In each arm joint of a service robot, a hollow aluminium tube turns inside a fixed circuit board, and the arm's wires run through it. We need the piece that steadies the tube's end and leads the wires out.

Datum: the board's outer face, on the axis of its 12.0 mm hole. The board is 1.6 mm thick. The tube is 10 mm outside and 8 mm inside, and ends level with the datum face. A magnet ring 18 mm across turns with it, 0.9 mm beneath the board.

The tube turns up to 170 degrees each way, at 120 degrees a second at most, and carries no load but the wires' pull. The wires must leave over a smooth edge and be held there by a cable tie that can't slip off. The piece stays still and goes in from the outer side. We need 1,400 a year.

At 1,400 a year a small mould pays, and PA6 runs dry on aluminium. The spigot is 11.92 mm, to slip into the board and be glued. It reaches only 0.4 mm below the board, which leaves 0.5 mm to the turning magnet.

Its 10.2 mm bore is the tube's bearing, with 0.1 mm a side. The bore steps down to 8 mm, 0.6 mm beyond the tube's end, so the wires pass from the turning tube into a still mouth of the same width. That mouth is rounded by 1.5 mm all the way round.

A 17 mm flange, 2.6 mm high, rests on the board, whose designer is asked to keep that circle free of parts. Beside the mouth stands a 2.4 mm post with a 5.4 x 2.6 mm head. The 4.4 mm of post between flange and head takes the tie, and the head keeps it on. In the mould the halves part under the flange, and two slides form the post and its head.

The post stands 6.8 mm from the axis, so that its head begins where the rounding ends, 5.5 mm out. With the post 1.4 mm further in, a 14 mm flange would do, but the head would hang over the rounding. The mould couldn't form it there, and would leave a square edge 4.1 mm from the axis, where the tie pulls the wires against it.

The model, in build123d:

```python
"""Tube guide. It stands in the joint board: the tube's rear bearing, a still, round mouth for the wires, and a post whose head keeps their tie on."""

from build123d import *

Z = Vector(0, 0, 1)
TUBE_END = 10
TUBE_BORE = 8
GUIDE_D, GUIDE_HIGH, GUIDE_STEP, GUIDE_POST, GUIDE_HEAD = 17, 2.6, 0.6, 7, (5.4, 1)
BOARD = 1.6
BOARD_BORE = 12


def peg(at, along, d, length):
    return Solid.make_cylinder(d / 2, length, Plane(at, z_dir=along))


def rods(spots, along, d, length, mode=Mode.ADD):
    add([peg(at, along, d, length) for at in spots], mode=mode)


def spin(profile, mode=Mode.ADD):
    """Revolves an outline of (radius, z) about z."""
    revolve(Face(Wire.make_polygon([(r, 0, z) for r, z in profile])), Axis.Z, mode=mode)


spigot, bearing, mouth = BOARD_BORE / 2 - 0.04, TUBE_END / 2 + 0.1, TUBE_BORE / 2
with BuildPart() as guide:
    spin([(bearing + 0.3, -2), (spigot - 0.3, -2), (spigot, -BOARD), (spigot, 0), (GUIDE_D / 2, 0), (GUIDE_D / 2, GUIDE_HIGH),
          (mouth, GUIDE_HIGH), (mouth, GUIDE_STEP), (bearing, GUIDE_STEP), (bearing, -BOARD)])
    fillet(guide.edges().filter_by(GeomType.CIRCLE).group_by(Axis.Z)[-1].sort_by(SortBy.RADIUS)[0], 1.5)
    rods([(mouth + 2.8, 0, 1)], Z, 2.4, GUIDE_POST - 1)
    with BuildSketch(Plane((mouth + 2.8, 0, GUIDE_POST))):  # the head begins where the mouth's rounding ends
        SlotOverall(GUIDE_HEAD[0], 2.6, rotation=90)
    extrude(amount=GUIDE_HEAD[1])

result = guide.part
```
